On a drone's tail panel this part closes the open rear edge between two thin skins and carries the hinge of the moving surface. From the hinge axis, the skins' inner faces are 11.2 mm apart 13 mm ahead and 10.1 mm apart 7 mm ahead; foam fills the panel up to 13 mm ahead. The bay is 378 mm long. The surface turns 25° each way on a 2 mm carbon rod fixed in it, and has a round nose of about 4.8 mm radius. Slots 6.6 mm wide in that nose, centred 22, 189 and 356 mm from the bay's inner end, leave room for the fixed side of the hinge. The pushrod pulls along the chord with up to 47 N, 287 mm from that end. Production is 200 a year.

A channel open toward the foam does both jobs with little weight. Its two flanges, 1.4 mm thick and 5.7 mm deep, are bonded to the skins; its web, 2 mm thick, closes the panel 7.2 mm ahead of the hinge and clears the surface's round nose by about 2.4 mm. The length is 376 mm, which leaves 1 mm at each end of the bay. Sintered PA12 holds about ±0.3%, here 1.1 mm, so with only 0.3 mm at each end a long one would not go in.

Three lugs grow from the web at the surface's slots. The middle one is 6 mm wide, which leaves 0.3 mm on each side, and places the surface along the hinge. For the outer two that would be too little: over the 167 mm from the middle lug, spar and surface can each be 0.5 mm out. These two are 4 mm wide, which leaves 1.3 mm on each side, enough for both errors and the middle lug's 0.3 mm. The pushrod acts between the second and third, so the third takes about 28 N. Across its bore it has some 15 mm² of section, and the stress is near 1.9 MPa.

The bores are 2.3 mm for the 2 mm rod, which turns in them, and each has a lead-in so that a long thin rod finds all three. Tapered channel and lugs come out as one piece in sintered PA12, which also runs well against the rod.

CAD program (FreeCAD, mm):

```python
"""Right ruddervator spar. x runs aft from the panel's leading edge, y outward along the hinge.
The hinge axis lies at x = 122, z = 0, and the bay's inner end at y = 36."""

import math
import FreeCAD as App
import Part
from FreeCAD import Vector

SKIN = 0.45
BOND = 0.19  # glue line on the free side of a formed skin
SEAM = 0.09  # half the glue line between two skins
LEAD_IN = 0.6  # at the mouth of a seat
LINED = SKIN + BOND
THICKNESS = 0.12  # of the chord
FIN_CHORD = 156
HINGE_X = 122
FLAP_Y = 36
FLAP_BAY = 378
END_GAP = 1  # at each end of the bay, for a spar that comes out long
HINGE_ROD = 2
LUGS = ((22, 4), (189, 6), (356, 4))  # place along the bay, and width; the middle one places the surface, the outer two have room for errors of length


def seat_bore(mouth, direction, length, d):
    """A bore with a lead-in at its mouth, to be cut away."""
    bore = Part.makeCylinder(d / 2, length, mouth, direction)
    lead_in = Part.makeCone(d / 2 + LEAD_IN + 0.1, d / 2 - 0.1, LEAD_IN + 0.2,
                            mouth - direction * 0.1, direction)
    return bore.fuse(lead_in)


def steps(a, b, count):
    return [a + (b - a) * k / count for k in range(count + 1)]


def foil_height(u, side):
    """Height of the upper (side 1) or lower (side -1) face at the fraction u of the chord."""
    half = 5 * THICKNESS * (0.2969 * math.sqrt(u) - 0.126 * u - 0.3516 * u ** 2 + 0.2843 * u ** 3 - 0.1036 * u ** 4)
    return FIN_CHORD * side * half + side * (SKIN + SEAM) * u


def foil_z(x, side, inset=0.0):
    """Height of a face at x, inset under it; not for the nose."""
    z, ahead = [foil_height((x - dx) / FIN_CHORD, side) for dx in (0, 0.1)]
    return z - side * inset * math.hypot(1, (z - ahead) / 0.1)


def foil_slab(x0, x1, y0, y1, inset):
    """What lies between the two faces, each inset, from x0 to x1 and y0 to y1."""
    upper = [Vector(x, y0, foil_z(x, 1, inset)) for x in steps(x0, x1, 6)]
    lower = [Vector(x, y0, foil_z(x, -1, inset)) for x in steps(x1, x0, 6)]
    edges = []
    for run, following in ((upper, lower), (lower, upper)):
        curve = Part.BSplineCurve()
        curve.interpolate(run)
        edges.append(curve.toShape())
        edges.append(Part.LineSegment(run[-1], following[0]).toShape())
    return Part.Face(Part.Wire(edges)).extrude(Vector(0, y1 - y0, 0))


def hinge_lug(x, y, wide):
    """A bar from the spar's web, with a round end about the hinge axis."""
    y0, r, h = y - wide / 2, 3, 2.6
    xt = x - math.sqrt(r ** 2 - h ** 2)  # where the flats meet the round end
    a, b = Vector(x - 8, y0, -h), Vector(xt, y0, -h)
    c, d = Vector(xt, y0, h), Vector(x - 8, y0, h)
    outline = Part.Wire([
        Part.LineSegment(a, b).toShape(),
        Part.Arc(b, Vector(x + r, y0, 0), c).toShape(),
        Part.LineSegment(c, d).toShape(),
        Part.LineSegment(d, a).toShape(),
    ])
    return Part.Face(outline).extrude(Vector(0, wide, 0))


def hinge_spar():
    """Closes the skins ahead of a control surface and carries its three hinge lugs."""
    x, y0, y1 = HINGE_X, FLAP_Y + END_GAP, FLAP_Y + FLAP_BAY - END_GAP
    lugs = [(FLAP_Y + y, wide) for y, wide in LUGS]
    spar = foil_slab(x - 12.9, x - 7.2, y0, y1, LINED)
    spar = spar.cut(foil_slab(x - 14, x - 9.2, y0 - 1, y1 + 1, LINED + 1.4))
    spar = spar.multiFuse([hinge_lug(x, y, wide) for y, wide in lugs]).removeSplitter()
    for y, wide in lugs:
        spar = spar.cut(seat_bore(Vector(x, y + wide / 2, 0), Vector(0, -1, 0), 1.5 * wide, HINGE_ROD + 0.3))
    return spar.removeSplitter()


result = hinge_spar()
Part.show(result)
```
